Two joints of a waterproof RC servo case, each between flat moulded faces, need a loop that keeps out water at IPX7; with two in each servo, that makes 200,000 a year. Its groove is 0.78 mm wide and 0.88 mm high once the joint is shut, and its centre line measures 38.24 x 18.24 mm, each end being half of a regular octagon, so that four 2 mm screws on 35.6 x 15.6 mm pass outside it. Only those screws close the joint, and the case is opened now and then for service. The gears, just inside the upper joint, run in silicone grease.

The groove is taller than it is wide, which rules out round cord: any that fits 0.78 mm of width is too low to touch both faces. The section is therefore a slot shape, 0.55 mm wide and 1.15 mm high, with a round bead at top and bottom.

Shutting the joint takes 0.27 mm off the height, a squeeze of 23 per cent. The section fills 0.57 of the groove's 0.69 mm², so the rubber has somewhere to go and the screws don't have to crush it solid.

Soft silicone would suit four small screws in plastic, but it swells and softens in the gears' silicone grease, which can creep to the upper joint. The loop is therefore NBR of about 50 Shore A: that grease doesn't attack it, it is still soft enough for the screws, and it recovers when the case is opened. The loop is compression moulded to its eight-sided shape, with rounded corners, so it lies in the groove without being stretched. The mould parts at mid height, which keeps the flash off both sealing beads.

The part in OpenSCAD (millimetres):

```openscad
// Case gasket, in NBR of about 50 Shore A. Eight-sided loop, taller than wide, with a round bead above and below.

$fn = 96;

LENGTH = 40.1;
WIDTH = 20.1;
END_X = (LENGTH - WIDTH) / 2;  // centre of each eight-sided end of the room
SEAL_HALF = 9.12;
GASKET_W = 0.55;
GASKET_H = 1.15;
OCTAGON_CORE = 7.4;

// Corners of an eight-sided plan, counterclockwise: half is the half width, the others are the centres of its ends.
function octagon(half, nose_x = -END_X, rear_x = END_X) =
    let (
        short = half * tan(22.5),
        upper = [[rear_x + half, short], [rear_x + short, half], [nose_x - short, half], [nose_x - half, short]]
    )
    concat(upper, [for (i = [3:-1:0]) [upper[i][0], -upper[i][1]]]);

// Upright slot, as [outward, up] points
function slot(height, width) =
    let (r = width / 2, steps = $fn / 2)
    [for (end = [0, 1], i = [0:steps])
        let (a = 180 * end + 180 * i / steps)
        [r * cos(a), r * sin(a) + (end == 0 ? 1 : -1) * (height / 2 - r)]];

// Sweeps the profile round the plan, whose corners are arcs about the given centres
module sweep_loop(profile, centres, radius) {
    steps = $fn / 8;
    way = [for (k = [0:7], i = [0:steps]) [centres[k], 45 * (k + i / steps)]];
    n = len(way);
    m = len(profile);

    polyhedron(
        points = [for (w = way, p = profile)
            [w[0][0] + (radius + p[0]) * cos(w[1]),
             w[0][1] + (radius + p[0]) * sin(w[1]),
             p[1]]],
        faces = [for (i = [0:n - 1], j = [0:m - 1])
            let (i2 = (i + 1) % n, j2 = (j + 1) % m)
            [i * m + j, i * m + j2, i2 * m + j2, i2 * m + j]],
        convexity = 4
    );
}

sweep_loop(slot(GASKET_H, GASKET_W), octagon(OCTAGON_CORE), SEAL_HALF - OCTAGON_CORE);
```
